The back shell of a robot's head comes off for service. Low down, two M3 screws hold it, and they need something solid behind the shell.
- Datum: the top of the head's floor plate, on the centre line, at the nodding axis; y runs to the back.
- The plate has M3 threads at x ±12, y 122 mm.
- The shell is 2.5 mm thick. Its screws enter square to its surface at x ±22, 19 mm up, where the outside is at y 157. There the surface faces about 13 degrees down and 8 outward.
- The screws are 8 mm long and are undone at every service, so their threads must last.
- The shell must not be drawn out of shape when they are tightened.
- 100 heads a year.

If the shell is not to be pulled in, it needs support right behind each screw. The block's back face therefore copies the inside of the shell, 0.05 mm short of it. That double curve, and two holes that splay and dip with the surface, would take awkward set-ups on a mill. Sintered PA12 gives both directly.

The body is 60 mm wide and 31 mm high, so both screws have material all round. Plastic threads would wear out in service; each 4 mm hole takes a brass M3 insert set with heat, and goes 8 mm deep behind the shell so that the screw's end has room.

A foot 4 mm thick reaches forward to the plate's threads, with two 3.4 mm holes. These screws stand in front of the body, where a driver reaches them from above while the head is open.

The model, in FreeCAD:

```python
"""Nape block. Takes the two screws of the head's back.

Drawn in its place on the robot: z counts from the ground, and the top of the head's floor plate is at VISOR_Z.
"""

import FreeCAD as App
import Part
from FreeCAD import Vector
from math import asin, cos, pi, sin

THIN_WALL = 2.5
PITCH_Z = 1254
VISOR_Z = 1187
HEAD_HALF, HEAD_FRONT, HEAD_BACK, HEAD_TOP, HEAD_BELOW = 163, 206, 164, 146, 190
NAPE_Z, NAPE_X, NAPE_SCREWS = 1206, 22, [(x, 122) for x in (-12, 12)]
CLEAR = {3: 3.4, 4: 4.5, 5: 5.5, 6: 6.6, 8: 9}
UP = Vector(0, 0, 1)


def on(spots, z, way=UP):
    return [(Vector(x, y, z), way) for x, y in spots]


def sink(part, places, d, depth):
    """Holes in the part, from each place inward."""
    return part.cut([Part.makeCylinder(d / 2, depth, point, way * -1) for point, way in places])


def outward(surface, u, v, step=1e-3):
    """Unit normal of a surface that is given as a function of two parameters."""
    return (surface(u + step, v) - surface(u - step, v)).cross(surface(u, v + step) - surface(u, v - step)).normalize()


def hoop(points):
    curve = Part.BSplineCurve()
    curve.interpolate(Points=points, PeriodicFlag=True, Parameters=[float(i) for i in range(len(points) + 1)])
    return Part.Wire([curve.toShape()])


def slab(x, y, z):
    """A box between these bounds."""
    return Part.makeBox(x[1] - x[0], y[1] - y[0], z[1] - z[0], Vector(x[0], y[0], z[0]))


def ovoid(surface, inset, rings=19, count=32):
    """A closed body through hoops of a surface (turn about its axis, latitude), `inset` under it."""
    under = lambda turn, lat: surface(turn, lat) - outward(surface, turn, lat) * inset
    hoops = [[under(2 * pi * i / count, pi * (k / (rings + 1) - 0.5)) for i in range(count)] for k in range(1, rings + 1)]
    poles = [surface(0, end * pi / 2) for end in (-1, 1)]
    way = (poles[1] - poles[0]).normalize() * inset
    sections = [Part.Vertex(poles[0] + way), *map(hoop, hoops), Part.Vertex(poles[1] - way)]
    return Part.makeLoft(sections, True, False, False, 8)


def head_point(turn, lat):
    """The helmet, from ear to ear; turn 0 is straight down."""
    girth = cos(lat)
    egg = min(1, max(0, (cos(lat) - 0.3) / 0.7))
    egg = egg * (2 - egg) * egg * (2 - egg)  # round at the ears, egg-shaped between them
    deep = (HEAD_BACK + HEAD_FRONT) / 2 + (HEAD_BACK - HEAD_FRONT) / 2 * sin(turn)
    high = (HEAD_BELOW + HEAD_TOP) / 2 + (HEAD_BELOW - HEAD_TOP) / 2 * cos(turn)
    round_r = (HEAD_TOP + HEAD_BACK) / 2
    return Vector(HEAD_HALF * sin(lat), girth * (round_r + (deep - round_r) * egg) * sin(turn), PITCH_Z - girth * (round_r + (high - round_r) * egg) * cos(turn))


def helmet(inset):
    return ovoid(head_point, inset)


def seat(surface, u, v):
    """A place on a sculpted surface and the way out of it."""
    return surface(u, v), outward(surface, u, v)


def head_seat(x, z):
    lat, turn = asin(x / HEAD_HALF), pi / 2
    for _ in range(8):
        turn -= (head_point(turn, lat).z - z) / HEAD_BELOW
    return seat(head_point, turn, lat)


NAPE_SEATS = [head_seat(side * NAPE_X, NAPE_Z) for side in (1, -1)]

y = NAPE_SCREWS[0][1]
block = slab((-NAPE_X - 8, NAPE_X + 8), (y + 8, 200), (VISOR_Z, NAPE_Z + 12))
block = block.common(helmet(THIN_WALL + 0.05))
block = block.fuse(slab((-NAPE_X, NAPE_X), (y - 7, y + 9), (VISOR_Z, VISOR_Z + 4))).removeSplitter()
block = sink(block, NAPE_SEATS, 4, THIN_WALL + 8)  # for M3 heat-set inserts
block = sink(block, on(NAPE_SCREWS, VISOR_Z + 4), CLEAR[3], 4)

result = block.removeSplitter()
Part.show(result)
```
